This knob takes the thumb's push on a hand pipette, and its cap is turned to set the volume. Sizes in mm, heights from the spindle's top, where the knob seats. The spindle's end, 5.4 across with flats 4.4 apart, reaches 7 down from there; a 2.2 tapping screw, head 4.2 across, enters it from above. At height 0 the knob must land on a sprung cup, the measuring stop, and push on with up to 25 N. The cup's bore is 10.9; its floor has an 8.9 hole, countersunk to 9.3, and may lie 0.45 off centre. The knob's lower end, 6.8 down, passes this hole and stops against a nut at the lowest setting. Up to 21.4 only a 10.8 bore is free. The ten-sided cap, 16 across its inner corners, bears at 27.8; its two opposite barbs, 3 wide, catch below 23.3. Ethanol wipes, 100,000 a year.

Everything hangs on the shoulder at height 0, the face that ends the measuring stroke. It reaches from the nose out to 10.2 mm, so outside the cup's 9.3 mm countersink about 13 mm² bear. At 25 N that is 1.9 MPa, little for ABS.

Below the shoulder a nose passes the cup's hole. It tapers to 7.7 mm at its end, so it finds the countersink from (9.3 - 7.7) / 2 = 0.8 mm off centre, more than the 0.45 expected.

The nose is also the socket for the spindle. Its flats, 4.44 mm apart, carry the setting torque, and a 2 mm floor takes the screw. The well above leaves the stem a 1.5 mm wall. The stem widens with its draft to 10.7 mm and still passes the 10.8 mm bore.

The head has ten sides, so the cap cannot slip round. Its lower edge is set back about 0.27 mm, which makes a step for the barbs. A ring-shaped hollow under it avoids a thick section. The knob is injection moulded.

The model, in CadQuery:

```python
"""Knob, drawn from its lower end at z = 0; the spindle's top, the brief's height 0, is at z = 6.825 (shoulder).

Levels named ..._Z count from the pipette's lower end, without its disposable tip.
"""

import cadquery as cq
from math import cos, pi, radians, tan

LENGTH = 225
DRAFT = 0.55
SLOPE = tan(radians(DRAFT))
PITCH = 1.25
TURNS = 9
BLOW_OUT = 3
SETTING = TURNS * PITCH
STROKE = SETTING + PITCH
OVERRUN = PITCH / 2  # the dial runs five clicks past each end of the range
CAP_R = 9
CAP_H = 7.7
CAP_WALL = 0.95
FACETS = 10
STEM_D = 10.7
HEAD_R, HEAD_Z = CAP_R - CAP_WALL / cos(pi / FACETS), (216.9, 222.8)
CAP_BARB, STEP_Z = 0.25, LENGTH - CAP_H + 1  # two barbs of the cap catch under a step of the head
SHOULDER_Z = 195
KNOB_FLOOR = 2
SPIGOT_D = 5.4
SPIGOT_AF = 4.4
CUP_FLOOR = 1.2
NOSE_R = 4.1
CUP_Z = SHOULDER_Z - STROKE - CUP_FLOOR
LEDGE_TOP_Z = CUP_Z - BLOW_OUT
LEDGE_Z = LEDGE_TOP_Z - 2
NOSE_Z = LEDGE_Z + SETTING + OVERRUN


def revolved(*profile):
    """A body of revolution about Z from its corners: (radius, z), or (radius, z, fillet)."""
    points = [corner[:2] for corner in profile]
    outline = cq.Sketch().polygon(points + points[:1])
    for r, z, size in (corner for corner in profile if len(corner) == 3):
        outline = outline.reset().vertices(cq.selectors.NearestToPointSelector((r, z, 0))).fillet(size)
    return cq.Workplane("XZ").placeSketch(outline.reset()).revolve(360, (0, 0, 0), (0, 1, 0))


def spigot(margin):
    """The spindle's section, a round with two flats, with a margin all round."""
    return cq.Sketch().circle(SPIGOT_D / 2 + margin).rect(SPIGOT_AF + 2 * margin, 10, mode="i")


shoulder, step, rim, top = (z - NOSE_Z for z in (SHOULDER_Z, STEP_Z, *HEAD_Z))
foot = STEM_D / 2 - (top - shoulder) * SLOPE

head = cq.Workplane(origin=(0, 0, step)).polygon(FACETS, 2 * HEAD_R).extrude(top - step, taper=DRAFT)
skirt = cq.Workplane(origin=(0, 0, rim)).polygon(FACETS, 2 * (HEAD_R - CAP_BARB - 0.03)).extrude(step - rim)
bore = revolved((0, rim), (6.4, rim), (6.35, top - 1.5, 0.4), (0, top - 1.5))
stem = revolved((0, 0), (NOSE_R - 0.25, 0), (NOSE_R - 0.07, 0.7), (NOSE_R, shoulder), (foot, shoulder), (STEM_D / 2, top), (0, top))
pip = cq.Workplane(origin=(0, 6.85, rim)).sphere(0.43)  # the pip on the rim

# well for the screw, and the socket on the spindle's flats
well = revolved((0, shoulder), (1.2, shoulder), (1.2, shoulder + KNOB_FLOOR), (foot - 1.5, shoulder + KNOB_FLOOR, 0.6),
                (STEM_D / 2 - 1.5, top), (0, top))
socket = (
    cq.Workplane()
    .placeSketch(spigot(0.02 + shoulder * SLOPE), spigot(0.02).moved(cq.Location((0, 0, shoulder))))
    .loft()
)

result = head.union(skirt).cut(bore).union(stem).union(pip).cut(well).cut(socket)
```
